A robot grips wafers by vacuum at -80 kPa, switched by a bought 3/2 valve. Your part carries this valve inside the drum and connects its two lines.

The valve stands upright. Its foot is 31 x 12 mm and 7 mm thick, with two ports 10 mm apart in the underside, midway between M3 screws 24 mm apart. The ports need face seals.

Each line has a hose to below and a branch to a vacuum sensor. Hoses are 3 x 2 mm, on M5 fittings with 3.5 mm of thread, straight or as elbows 7 mm wide and 7 mm high. The sensors stand to the left, seen from the turning axis; the supply port is the left one.

The part hangs on the inner face of an upright post, 25 mm wide and 104.5 mm from the axis. The lift carriage passes behind it, so stay within 16 mm of the post's face. Cables run upward from 9 mm right of the post's centre line. The outer shell's inner radius is 117.5 mm.

Clean, dry air; 400 a year.

Two vacuum lines need three connections each: valve, hose and sensor. I make one block of 51 x 12 x 24 mm in 6061-T6, milled from flat bar, as deep as the valve's foot.

Each line is a straight 2.5 mm hole from the valve's face to an M5 thread below, so nothing has to be plugged. Its 4.9 mm² is more than the hose's 3.1 mm², so it doesn't throttle the flow. Recesses of 5.2 x 0.8 mm round the ports take O-rings 3 x 1.

The sensor branches lie 11 mm above the block's underside. There they keep at least 2.5 mm of metal to the hose threads below and to the valve's screw holes above. The supply branch comes in from the left end. The other enters from the outer face, where its fitting clears the post's edge by 6 mm.

The right end reaches over the post and takes two M4 screws, one above the other, so the block can't turn. It stops 8 mm past the centre line, short of the cables.

The model, in FreeCAD:

```python
"""Vacuum manifold.

Seen from the turning axis, x runs right from the post's centre line, and z up from the block's underside.
y runs outward from the middle of the block's depth: the post's face is at y = 6.
"""

import FreeCAD as App
import Part
from FreeCAD import Vector

CLEAR = {2: 2.4, 2.5: 2.9, 3: 3.4, 4: 4.5, 5: 5.5, 6: 6.6, 8: 9}
BARB_HOLE_L = 6
PASSAGE_D = 2.5
BRANCH_D = 2
MANIFOLD_H = 24
MANIFOLD_T = 12
MANIFOLD_X = (-43, 8)
MANIFOLD_SCREWS = (6, 18)
SUPPLY_X, ARM_X, VALVE_SCREW, PORT_SEAT, BRANCH_H = -32, -22, 12, (5.2, 0.8), 11
UP, DOWN = (0, 0, 1), (0, 0, -1)


def bore(shape, start, way, d, depth):
    return shape.cut(Part.makeCylinder(d / 2, depth, Vector(*start), Vector(*way)))


def drill(shape, points, z, d, depth, way=DOWN):
    for x, y in points:
        shape = bore(shape, (x, y, z), way, d, depth)
    return shape


ports, middle = [(SUPPLY_X, 0), (ARM_X, 0)], (SUPPLY_X + ARM_X) / 2
block = Part.makeBox(MANIFOLD_X[1] - MANIFOLD_X[0], MANIFOLD_T, MANIFOLD_H,
                     Vector(MANIFOLD_X[0], -MANIFOLD_T / 2, 0))
block = drill(block, ports, MANIFOLD_H, PASSAGE_D, MANIFOLD_H)
block = drill(block, ports, MANIFOLD_H, *PORT_SEAT)  # seats of O-rings 3 x 1
block = drill(block, ports, 0, 5, BARB_HOLE_L, UP)
block = bore(block, (ARM_X, MANIFOLD_T / 2, BRANCH_H), (0, -1, 0), 5, BARB_HOLE_L)  # branches to the two sensors
block = bore(block, (MANIFOLD_X[0], 0, BRANCH_H), (1, 0, 0), 5, BARB_HOLE_L)
block = bore(block, (MANIFOLD_X[0], 0, BRANCH_H), (1, 0, 0), BRANCH_D, SUPPLY_X - MANIFOLD_X[0])
block = drill(block, [(middle + s * VALVE_SCREW, 0) for s in (1, -1)], MANIFOLD_H, 3, 8)
for z in MANIFOLD_SCREWS:
    block = bore(block, (0, -MANIFOLD_T / 2, z), (0, 1, 0), CLEAR[4], MANIFOLD_T)

result = block.removeSplitter()
Part.show(result)
```
